In a pair of school scissors for paper, thread and light card, this blade carries the finger grip and turns on a 3.9 mm pin. With the pin's axis as origin, the cutting end along -y and z = 0 as the face that slides on the other blade, its edge is on the -x side and must hide, when shut, behind the other blade's back, which runs through (-6.7,0), (-5,-42) and (-2.4,-61), where that blade ends bluntly. Behind the pivot it stiffens a plastic grip that covers it from y = -9 and divides round the finger hole into two limbs, one from x = -4.7 to 0.7 at y = 46, the other from y = 25 to 34 at x = -15; a 100 N squeeze acts 60 mm from the pivot, hands may be damp, and 500,000 are needed a year.

Damp hands and a lasting edge call for hardened 420 stainless, and the volume pays for a progressive die in 1.5 mm strip. The squeeze puts 6 N·m on the section through the pivot hole, about 150 MPa, which is low for this steel.

The sliding face has no bevel. One 55 degree bevel is ground on the outer face and fades out within the 3 mm before the heel, so the grip's mould shuts on square steel. The tip's corners have radii of 1.4 and 2 mm. A 4 mm pivot hole gives 0.1 mm of play.

Two flat blades part under load and fold paper and thread between them. So this one is bowed toward the other blade, by 0.6 mm at the tip when free, give or take 0.15 mm: four bends of 0.3 degrees, coined in the die at y = -14, -26, -38 and -50, act over 47, 35, 23 and 11 mm and give 0.61 mm. The blade is drawn free; shut, the two press each other nearly straight. The other blade needs the same bow, which is asked of its designer.

The tang forks to back both limbs: a slim horn runs to y = 46, and a wing to about x = -15. The grip is moulded on. Its plastic runs through a 3 mm hole at the rear and a 2.5 mm hole under the nose, countersunk from the sliding face so that the plug has a head. Another 3 mm hole, 12 mm behind the pivot, takes a locating pin of the mould.

CAD program (FreeCAD, mm):

```python
"""Finger blade."""

import math
import FreeCAD as App
import Part
from FreeCAD import Vector

BLADE_T = 1.5
BLADE_L = 61
# Drawn free: bowed toward the other blade by 0.6 at the tip, so the edges press together all the way out
BOW_STATIONS, BOW_ANGLE = (-14, -26, -38, -50), 0.3  # the y of each coined bend, and its degrees
EDGE_ANGLE = 55
HEEL, TIP = (-6, -9), (-1.6, -BLADE_L)  # the ends of the cutting edge: closed, it lies behind the other blade's back
RUN_OUT = 3  # the bevel fades over this length before the heel, so the handle's mould shuts on square steel
BLADE = [(*HEEL, 20), (*TIP, 1.4), (2.4, -BLADE_L, 2), (5, -42, 170), (6.7, 0, 50)]
FINGER_TANG = [(6.7, 14.5, 4), (-1.7, 27, 8), (-0.9, 46, 1.1), (-3.3, 46, 1.1), (-5.8, 30, 5), (-17.5, 30, 1.2), (-6.7, 21, 6)]
FINGER_ANCHOR = (-5, 25)
ANCHOR_D = 3
NOSE_ANCHOR, NOSE_ANCHOR_D, NOSE_SINK_D = (0, -7), 2.5, 3.9  # countersunk in the sliding face: its plug holds the boss down
LOCATOR = (0, 12)
LOCATOR_D = 3
PIVOT_D = 4


def bow(y):
    """The height of the free blade's sliding face at y."""
    return math.tan(math.radians(BOW_ANGLE)) * sum(min(0, y - bend) for bend in BOW_STATIONS)


def bevel_line():
    """The foot of the bevel: it comes in from beside the heel, joins the edge, follows the bow, and runs on past the tip."""
    heel, tip = Vector(*HEEL, 0), Vector(*TIP, 0)
    along = (tip - heel).normalize()
    bends = [heel + along * ((y - heel.y) / along.y) for y in BOW_STATIONS]
    points = [heel - Vector(BLADE_T, 0, 0), heel + along * RUN_OUT, *bends, tip + along * RUN_OUT]
    return [point + Vector(0, 0, bow(point.y)) for point in points]


def rounded_outline(corners, z):
    """A closed wire at height z through the corners (x, y, radius), each rounded to its radius."""
    points = [Vector(x, y, z) for x, y, _ in corners]
    arcs = []
    for i, point in enumerate(points):
        radius = corners[i][2]
        back = (points[i - 1] - point).normalize()
        ahead = (points[(i + 1) % len(points)] - point).normalize()
        inward = (back + ahead).normalize()
        half = back.getAngle(ahead) / 2
        reach = radius / math.tan(half)
        middle = point + inward * (radius / math.sin(half) - radius)
        arcs.append((point + back * reach, middle, point + ahead * reach))

    edges = []
    for arc, following in zip(arcs, arcs[1:] + arcs[:1]):
        edges.append(Part.Arc(*arc).toShape())
        edges.append(Part.LineSegment(arc[2], following[0]).toShape())
    return Part.Wire(edges)


def blade(tang, anchor, pivot_d):
    """A blank with one bevel on its outer face."""
    run = BLADE_T / math.tan(math.radians(EDGE_ANGLE))
    foot = bevel_line()

    outline = Part.Face(rounded_outline(BLADE + tang, -BLADE_T))
    steel = outline.extrude(Vector(0, 0, 3 * BLADE_T))
    for at, d in (((0, 0), pivot_d), (anchor, ANCHOR_D), (LOCATOR, LOCATOR_D), (NOSE_ANCHOR, NOSE_ANCHOR_D)):
        steel = steel.cut(Part.makeCylinder(d / 2, 5 * BLADE_T, Vector(*at, -2 * BLADE_T)))

    # The bowed strip, seen from the side, and longer and wider than the blade
    stations = [BLADE_L, *BOW_STATIONS, -2 * BLADE_L]
    side = [Vector(-BLADE_L, y, bow(y)) for y in stations]
    side += [Vector(-BLADE_L, y, bow(y) + BLADE_T) for y in reversed(stations)]
    strip = Part.Face(Part.makePolygon(side + side[:1])).extrude(Vector(2 * BLADE_L, 0, 0))
    steel = steel.common(strip)

    # A 90 degree countersink, as deep as its radius
    sink = Part.makeCone(NOSE_SINK_D / 2, 0, NOSE_SINK_D / 2, Vector(*NOSE_ANCHOR, 0))
    steel = steel.cut(sink)

    corners = [Vector(-run, 0, -BLADE_T), Vector(2 * run, 0, 2 * BLADE_T), Vector(-run, 0, 2 * BLADE_T)]
    wedge = Part.Face(Part.makePolygon(corners + corners[:1]))
    for a, b in zip(foot, foot[1:]):
        steel = steel.cut(wedge.translated(a).extrude(b - a))
    return steel.removeSplitter()


def make_finger_blade():
    return blade(FINGER_TANG, FINGER_ANCHOR, PIVOT_D)


result = make_finger_blade()
Part.show(result)
```
